A pushrod moves the foam control flap of a drone's wing through ±25°, by way of this lever on the flap's underside. Taking the pivot of the rod's swivel as datum, with x aft, the hinge line lies 26.7 mm above it; the flap's underside is 14.5 mm above it, rises 6° toward the rear, and starts at x = 2.4 mm behind a groove. The foam there is about 12 mm thick and thins toward a trailing edge some 60 mm back. The swivel has a 2 mm stud with a clip 2.1 mm from its shoulder, and a stalled servo pushes or pulls it with up to 35 N at the end of its travel, 15° out of the lever's plane; 300 are needed a year, for frost and sun.

The foam is the weak partner, so the pull has to be spread. The lever stands on an oval foot, 34.5 × 11 mm and 1.2 mm thick, inclined 6° to lie flat on the flap. It starts at x = 5.5 mm, clear of the groove. A tongue 18 mm long goes 7 mm up into the foam and takes the push and pull, while the foot resists tipping.

Round the eye the blade is 1.8 mm thick, which leaves 0.3 mm of play between the swivel's shoulder and its clip. The eye is 2.3 mm for the 2 mm stud, in a ring 7 mm across. From there the blade, measured square to its front edge, narrows to a little over 5 mm before it widens toward the foot.

At 1.8 mm throughout, the blade would be too weak for a stalled servo. It leans aft, and 10.4 mm from the eye it is 5.7 mm wide. At the end of the travel the pull's share in the blade's plane, 35 × cos 15° = 34 N, stands almost square to the blade, and would bend it there with 34 × 10.4 / (1.8 × 5.7² / 6) = 36 MPa. The sideways share, 35 × sin 15° = 9.1 N, would add 9.1 × 10.4 / (5.7 × 1.8² / 6) = 31 MPa. Together that would be 67 MPa, and sintered PA12 breaks at about 48.

So the blade is 4 mm thick from 3 mm above the eye's middle up to the foot, with all the added thickness on the clip's side, clear of the rod. That brings the 67 MPa down to about 23. The step lies 1 mm above the clip, which slides on from behind, and its inner corner is rounded.

The rod runs 3 mm off the swivel's shoulder, so its pull also turns the eye, with 34 × 3.9 = 133 N mm about the length of the blade. In the thick blade, whose middle is 5 mm from the rod, that adds 34 × 5 / (0.23 × 5.7 × 4²) = 8 MPa of shear. The 1.8 mm left beside the clip, 7.1 mm across, meet it at a slant: 0.6 of it bends them and 0.8 twists them. With the sideways share that is (133 × 0.6 + 9.1 × 2.2) / (7.1 × 1.8² / 6) = 26 MPa of bending and 133 × 0.8 / (0.28 × 7.1 × 1.8²) = 17 of shear, or about 34 of tension. This is the highest stress in the lever, and still below 48.

Left and right levers are mirror images, which costs no tool, since sintering makes foot, blade and tongue in one piece without one.

The model, in FreeCAD, is the left lever:

```python
"""Left elevon horn; the right one is its mirror image. The origin is the middle of its eye; x runs aft, and the clip is on the side of -y."""

import math
import FreeCAD as App
import Part
from FreeCAD import Vector

ROD_X = 277.5
ROD_REAR = (438, 96)
HORN_T, HORN_L, HORN_FOOT_Z, HORN_SLOPE, HORN_EYE = 1.8, 40, 110.5, 6, 2.3
HORN_BLADE_T, HORN_STEP_Z = 4, 3  # thickness of the blade between eye and foot, and the height at which it starts


def polar(radius, degrees):
    return Vector(radius * math.cos(math.radians(degrees)), 0, radius * math.sin(math.radians(degrees)))


UP = Vector(0, 0, 1)
HORN_PIN = Vector(ROD_X, *ROD_REAR)
HORN_FOOT = App.Placement(Vector(0, 0, HORN_FOOT_Z - HORN_PIN.z), App.Rotation(Vector(0, 1, 0), -HORN_SLOPE))


def horn_root(grow=0):
    """The foot and the tongue of the horn, which lie in the elevon."""
    start = 5.5
    ellipse = Part.Ellipse(Vector((start + HORN_L) / 2, 0, 0), (HORN_L - start) / 2 + grow, 5.5 + grow)
    base = Part.Face(Part.Wire([ellipse.toShape()])).transformed(HORN_FOOT.toMatrix())
    base = base.extrude(UP * -(1.2 + 40 * grow))
    width = HORN_T + 2 * grow
    tongue = Part.makePlane(18 + 2 * grow, width, Vector(start + 3 - grow, -width / 2, 0))
    tongue = tongue.transformed(HORN_FOOT.toMatrix()).extrude(UP * (7 + grow))
    return base.fuse(tongue).removeSplitter()


eye_r, foot = 3.5, lambda x: HORN_FOOT.multVec(Vector(x, 0, -0.6))

spline = Part.BSplineCurve()
spline.interpolate([polar(eye_r, -10), Vector(8, 0, 7), Vector(18, 0, 11.5), foot(HORN_L - 4)])
outline = Part.Wire([
    Part.LineSegment(foot(HORN_L - 4), foot(6.5)).toShape(),
    Part.LineSegment(foot(6.5), polar(eye_r, 145)).toShape(),
    Part.Arc(polar(eye_r, 145), Vector(0, 0, -eye_r), polar(eye_r, -10)).toShape(),
    spline.toShape(),
])
blade = Part.Face(outline).translated(Vector(0, HORN_T / 2, 0)).extrude(Vector(0, -HORN_BLADE_T, 0))
eye = Part.makeCylinder(HORN_EYE / 2, HORN_BLADE_T, Vector(0, HORN_T / 2, 0), Vector(0, -1, 0))
horn = horn_root().fuse(blade.cut(eye)).removeSplitter()

# round the eye only HORN_T is left, between the swivel's shoulder and its clip
step = Part.makeBox(20, 10 - HORN_T / 2, 10 + HORN_STEP_Z, Vector(-10, -10, -10))
step = step.makeFillet(0.8, [e for e in step.Edges if e.BoundBox.XLength > 19])

result = horn.cut(step).removeSplitter()
Part.show(result)
```
